- It closes the hole through which a screen's leads leave a robot's chest, and keeps a tug on them away from the plugs inside.
- It sits in a soft grommet with a round bore of 28 mm, about 8 mm long.
- Three leads pass: one of 5 mm diameter and two of 3.5 mm.
- Their plugs are moulded on. The largest just passes the empty 28 mm bore, so the leads are always drawn through first.
- A depot worker fits and removes it from outside, by hand and without glue.
- Indoors; 100 a year.

Since the plugs are already through, the grip has to go round the leads from the side. A rubber disc with slits does that, and a laser cuts it whole from 5 mm sheet, with no mould.

Its diameter is 28.6 mm, 0.6 more than the bore, so it holds by its own squeeze and can be pulled out again. The lead holes are 4.7 and 3.2 mm, each 0.3 smaller than its lead. Pressing the disc into the bore closes the slits and tightens all three.

The thick lead passes 6 mm to one side of the middle. The two thin ones pass on the other side, 10 mm apart. That leaves at least 5.5 mm of rubber between any hole and the rim, and nearly 7 mm between the thin leads.

From each hole a 0.6 mm slit runs straight out to the rim. Each lead has its own, so one can be taken out of the disc while the others stay in their holes. The disc is pulled out of the bore first, since the bore holds the slits shut and no plug passes the disc.

The model, in FreeCAD:

```python
"""Screen cord grip."""

import math
import FreeCAD as App
import Part
from FreeCAD import Vector

LEAD_GROMMET = (35, 28)
SCREEN_LEADS = {"picture": (-6, 0, 5), "supply": (5, 5, 3.5), "touch": (5, -5, 3.5)}  # place in the grommet, diameter
BUSH_T = 5
BUSH_GRIP = 0.3

bore = LEAD_GROMMET[1]
leads = SCREEN_LEADS
origin = Vector(0, 0, 0)
up = Vector(0, 0, 1)

# the seam of the round face lies in the slit of the picture lead
bush = Part.makeCylinder(bore / 2 + BUSH_GRIP, BUSH_T).rotated(origin, up, 180)
for x, y, d in leads.values():
    angle = math.degrees(math.atan2(y, x))
    hole = Part.makeCylinder((d - BUSH_GRIP) / 2, BUSH_T)
    slit = Part.makeBox(bore / 2, 0.6, BUSH_T, Vector(0, -0.3, 0))
    for tool in (hole, slit):
        bush = bush.cut(tool.rotated(origin, up, angle).translated(Vector(x, y, 0)))

result = bush.removeSplitter()
Part.show(result)
```
